Each side of a motor has a service window that must keep out splashed coolant (IP54) and be opened many times. This part seals between housing and cover. Positions count from the cover's middle, across and then toward the rear.

- Window: 58 x 58 mm with 6 mm corners, centred at (0, -1.5).
- Cover: 89 x 84 mm. It lies in a recess 94 mm wide, whose front wall is at -44.5 and whose rear end is open.
- Two round pads, 9.5 mm across and 2 mm high, at (-37, -34.5) and (37, 34.5), stop the cover.
- The housing's seat is cast and not machined.
- 12,000 a year.

The cover stops 2 mm above a rough cast seat. Soft closed-cell foam, 3 mm thick, is squeezed there by a third; it follows the casting without bending the cover, and the pads keep anyone from crushing it.

The outline is 93 x 86 mm. It nearly fills the recess's width, so the gasket finds its own place. The opening matches the window, which leaves at least 11 mm of squeezed foam under the cover on every side, narrowing to about 6 mm between window and pads. Two 10.5 mm holes fit round the pads with 0.5 mm to spare, so that the foam never climbs onto them.

All of this is one flat shape, cut from sheet in a single stroke of a steel-rule die.

CAD program (FreeCAD, mm):

```python
"""Cover gasket."""

import FreeCAD as App
import Part
from FreeCAD import Vector

SEAT_W, SEAT_FROM = 94, 250
COVER_LENGTH = 84
COVER_GAP = 2.5
COVER_R = 2
COVER_SCREWS = [(-37, 260), (37, 329)]  # across and along
GASKET_T = 3
PAD_D = 9.5
WINDOW_W, WINDOW_LENGTH, WINDOW_AT, WINDOW_R = 58, 58, 293, 6
COVER_AT = SEAT_FROM + COVER_GAP + COVER_LENGTH / 2
COVER_HOLES = [(x, z - COVER_AT) for x, z in COVER_SCREWS]


def rounded_plate(width, length, radius, y=0):
    """A plate centred on (0, y), with its upright edges rounded."""
    plate = Part.makeBox(width, length, GASKET_T, Vector(-width / 2, y - length / 2, 0))
    upright = [e for e in plate.Edges if e.BoundBox.ZLength > GASKET_T / 2]
    return plate.makeFillet(radius, upright)


gasket = rounded_plate(SEAT_W - 1, COVER_LENGTH + 2, COVER_R)
gasket = gasket.cut(rounded_plate(WINDOW_W, WINDOW_LENGTH, WINDOW_R, WINDOW_AT - COVER_AT))
for x, y in COVER_HOLES:
    gasket = gasket.cut(Part.makeCylinder(PAD_D / 2 + 0.5, GASKET_T, Vector(x, y, 0)))

result = gasket
Part.show(result)
```
